Inside a bath mixer's spout, one rod switches the water between bath and hand shower. Heights are from the lower seat.

- Lower seat: 12 mm bore, rim 13.2 mm outside. Upper seat: at 9 mm, opening 14.6 mm. The chamber between narrows to 17 mm.
- A flat rubber seal closes each seat: 16 mm outside, 7.6 mm hole, 1.5 mm thick.
- Travel 5 mm, stopped by a washer with its underside at 22.7 mm and a 5.3 mm hole.
- A return spring, 7.4 mm inside and 8.6 mm outside, needs 17.15 mm under that washer at rest.
- Guide bore and lip seal: 5 mm, the guide from 26.1 to 46 mm.
- Knob: M4×0.7 female, 7.2 mm deep, seated at 47 mm.
- Pull on the knob: up to 141 N at 10 bar. Water to 80 °C.
- 30,000 a year.

One turned piece of brass CW617N does the switching, guiding and stopping. A disc 16 mm wide and 1.5 mm thick backs both seals, so water pressure cannot fold them into the seats. Each seal stretches over a cone into a groove 1.3 mm wide, which pinches it by 0.2 mm. The groove's 8 mm root keeps the 7.6 mm hole stretched.

Above the disc a 7 mm shank runs inside the spring. Its shoulder meets the stop washer after 5 mm, with the upper seal pressed 0.35 mm into its seat. The guide is 4.94 mm thick, for the 5 mm bore, with a tapered lead-in so that the lip seal is not cut.

The thinnest section is the 3 mm relief under the M4 thread: 141 N / 7.1 mm² = 20 MPa. A 1.5 mm slot in the foot lets a screwdriver hold the stem while the knob is tightened.

CAD program (OpenSCAD, mm):

```openscad
// Diverter stem, upright on the z axis; the lower seat lies at z = -3.5, so the brief's heights are 3.5 more than z.

$fn = 96;

STEM_THREAD = [4, 0.7];
KNOB_Z = 33;
LOWER_SEAT = -3.5;
STROKE = 5;
POCKET_D = 9.4;
POCKET_Z = 20.2;
KNOB_DEEP = 10.5;

// a flat seal on each side of the stem's disc
VALVE_D = 16;
VALVE_T = 1.5;
VALVE_BORE = 7.6;
VALVE_PINCH = 0.2;
VALVE_SINK = 0.15;
DISC_T = 1.5;

STEM_D = 5;
STEM_PLAY = 0.06;
STEM_THREAD_L = 6;
STEM_SHANK = 7;
STEM_ROOT = 8;
LEAD_IN = [0.2, 0.8];

COLLAR_D = 10.5;
COLLAR_H = 1.4;
FOOT_H = 2.2;
SLOT_W = 1.5;
STOP_WASHER = [5.3, 9, 1];

DISC_Z = LOWER_SEAT - VALVE_SINK + VALVE_T;
GROOVE_W = VALVE_T - VALVE_PINCH;
SPRING_Z = DISC_Z + DISC_T + GROOVE_W + COLLAR_H;
STOP_Z = POCKET_Z - STOP_WASHER[2];

STEM_FOOT = DISC_Z - GROOVE_W - FOOT_H;
STEM_STOP = STOP_Z - STROKE;
STEM_SHOULDER = KNOB_Z + KNOB_DEEP;
STEM_RELIEF = [3, 1.3];
GUIDE_R = (STEM_D - STEM_PLAY) / 2;
THREAD_CHAMFER = 0.5;

// outlines as [radius, z], from the foot upwards
FOOT_OUTLINE = [
    [VALVE_BORE / 2, STEM_FOOT],
    [COLLAR_D / 2, STEM_FOOT + FOOT_H - 0.4],
    [COLLAR_D / 2, DISC_Z - GROOVE_W],
    [STEM_ROOT / 2, DISC_Z - GROOVE_W],
    [STEM_ROOT / 2, DISC_Z],
    [VALVE_D / 2, DISC_Z]
];
STEM_OUTLINE = [
    [VALVE_D / 2, DISC_Z + DISC_T],
    [STEM_ROOT / 2, DISC_Z + DISC_T],
    [STEM_ROOT / 2, DISC_Z + DISC_T + GROOVE_W],
    [COLLAR_D / 2, DISC_Z + DISC_T + GROOVE_W],
    [COLLAR_D / 2, SPRING_Z - COLLAR_H + 0.4],
    [POCKET_D / 2, SPRING_Z],
    [STEM_SHANK / 2, SPRING_Z],
    [STEM_SHANK / 2, STEM_STOP],
    [GUIDE_R, STEM_STOP],
    [GUIDE_R, STEM_SHOULDER - LEAD_IN[1]],
    [GUIDE_R - LEAD_IN[0], STEM_SHOULDER]
];
THREAD_OUTLINE = [
    [STEM_RELIEF[0] / 2, STEM_SHOULDER],
    [STEM_RELIEF[0] / 2, STEM_SHOULDER + STEM_RELIEF[1]],
    [STEM_THREAD[0] / 2, STEM_SHOULDER + STEM_RELIEF[1]],
    [STEM_THREAD[0] / 2, STEM_SHOULDER + STEM_THREAD_L - THREAD_CHAMFER],
    [STEM_THREAD[0] / 2 - THREAD_CHAMFER, STEM_SHOULDER + STEM_THREAD_L]
];

module stem() {
    difference() {
        rotate_extrude()
            polygon(concat(
                [[0, STEM_FOOT]],
                FOOT_OUTLINE,
                STEM_OUTLINE,
                THREAD_OUTLINE,
                [[0, STEM_SHOULDER + STEM_THREAD_L]]
            ));

        // a screwdriver holds the stem while the knob is tightened
        translate([0, 0, STEM_FOOT])
            cube([COLLAR_D, SLOT_W, FOOT_H], center = true);
    }
}

stem();
```
